Between a robot's outer arm and its elbow reducer sits the part I want from you. Datum: elbow axis and the arm's underside, up positive.

- Arm: Ø63 bore for centring; six Ø4.5 holes on Ø74, every 60° from 0°; a 4 mm dowel hole at 160° on the same circle.
- Reducer's fixed ring: Ø60, top face at −10.5 mm, eight M3 on Ø54, every 45° from 22.5°.
- Motor plate: lands at +3 mm, with a Ø44 spigot 5 mm deep that carries an O-ring, and two M4 screws at 0° and 180° on Ø54.
- An M5 sensor passes at 90° on Ø74.

The reducer's cam, Ø42.9, must lift out upward with the motor. Torque peaks at 33 N m; a crash tilts the joint with about 150 N m. Grease lies inside. Stay within Ø100. 600 a year.

Everything here is round and must share one axis, so I turn it from 6061-T6 and bore the seats for reducer and motor plate in one chucking. Holes and threads are drilled from the motor's side.

A spigot 3 mm high, 0.04 mm under the arm's Ø63, centres the part and carries the motor plate on its top. Below, the Ø84 flange is 12 mm thick, with a Ø60 recess 1.5 mm deep for the reducer's ring. The Ø44 bore fits the motor plate's spigot and passes the cam with 0.5 mm all round.

The tilt of 150 N m loads the worst of six M4 screws with 2 × 150 / (6 × 0.037) = 1.35 kN, and the worst M3 with 1.4 kN. Both are below their preload. The M3 heads sink 9 mm, so the motor plate lies flat over them. The sensor gets a plain 5.5 mm hole, and the dowel a press fit.

The model, in CadQuery:

```python
"""Elbow flange."""

import math
import cadquery as cq


def polar(radius, degrees):
    return (radius * math.cos(math.radians(degrees)), radius * math.sin(math.radians(degrees)))


def circle_of(diameter, angles):
    return [polar(diameter / 2, angle) for angle in angles]


TAP_D, TAP_PITCH = 4, 0.7  # ISO metric coarse
CLEAR = {3: 3.4, 5: 5.5}
DRILL_POINT = 140
LEAD_IN = 0.5
PILOT_PLAY = 0.04
DOWEL_FIT = 0.02  # reamers for m6 dowels
DOWEL_TIGHT = 4 - DOWEL_FIT
SPLINE_D, OUTER_CIRCLE, INNER_CIRCLE = 60, 74, 54
SPLINE_ANGLES = tuple(angle + 22.5 for angle in range(0, 360, 45))
SPIGOT_H = 3
FLANGE_D, FLANGE_T, FLANGE_SPIGOT, FLANGE_RECESS, FLANGE_BORE = 84, 12, 63, 1.5, 44  # the bore passes the wave generator
FLANGE_BOLTS = circle_of(OUTER_CIRCLE, range(0, 360, 60))
ELBOW_SENSOR, FLANGE_DOWEL = circle_of(OUTER_CIRCLE, (90, 160))
MOTOR_PLATE_SCREWS = circle_of(INNER_CIRCLE, (0, 180))
PLATE_TAP_DEPTH = 9

# Disc with the spline's recess underneath
flange = (
    cq.Workplane("XY")
    .circle(FLANGE_D / 2)
    .extrude(-FLANGE_T)
    .edges("%CIRCLE")
    .chamfer(LEAD_IN)
    .faces("<Z")
    .workplane()
    .circle(SPLINE_D / 2)
    .cutBlind(-FLANGE_RECESS)
    .faces("<Z")
    .edges(cq.selectors.RadiusNthSelector(0))
    .chamfer(0.3)
)

# Spigot and bore
flange = (
    flange.faces(">Z")
    .workplane()
    .circle((FLANGE_SPIGOT - PILOT_PLAY) / 2)
    .extrude(SPIGOT_H)
    .faces(">Z")
    .workplane()
    .hole(FLANGE_BORE)
    .edges(">Z")
    .chamfer(LEAD_IN)
)

# Bolt taps, sensor and dowel holes in the rim
rim = cq.Workplane("XY")
flange = flange.copyWorkplane(rim).pushPoints(FLANGE_BOLTS).hole(TAP_D)
flange = flange.copyWorkplane(rim).pushPoints([ELBOW_SENSOR]).hole(CLEAR[5])
flange = flange.copyWorkplane(rim).pushPoints([FLANGE_DOWEL]).hole(DOWEL_TIGHT)

# Recessed screw holes for the spline
flange = (
    flange.copyWorkplane(cq.Workplane("XY", origin=(0, 0, SPIGOT_H)))
    .pushPoints(circle_of(INNER_CIRCLE, SPLINE_ANGLES))
    .cboreHole(CLEAR[3], 6, 9)
)

# Blind taps for the motor plate, with their pilot drill
drill_r = (TAP_D - TAP_PITCH) / 2
drill_depth = PLATE_TAP_DEPTH + 3 * TAP_PITCH
drill_tip = drill_depth + drill_r / math.tan(math.radians(DRILL_POINT / 2))
plate_tap = (
    cq.Workplane("XZ")
    .polyline([
        (0, 0.1),
        (TAP_D / 2, 0.1),
        (TAP_D / 2, -PLATE_TAP_DEPTH),
        (drill_r, -PLATE_TAP_DEPTH),
        (drill_r, -drill_depth),
        (0, -drill_tip),
    ])
    .close()
    .revolve(360, (0, 0), (0, 1))
)
for x, y in MOTOR_PLATE_SCREWS:
    flange = flange.cut(plate_tap.translate((x, y, SPIGOT_H)))

result = flange
```
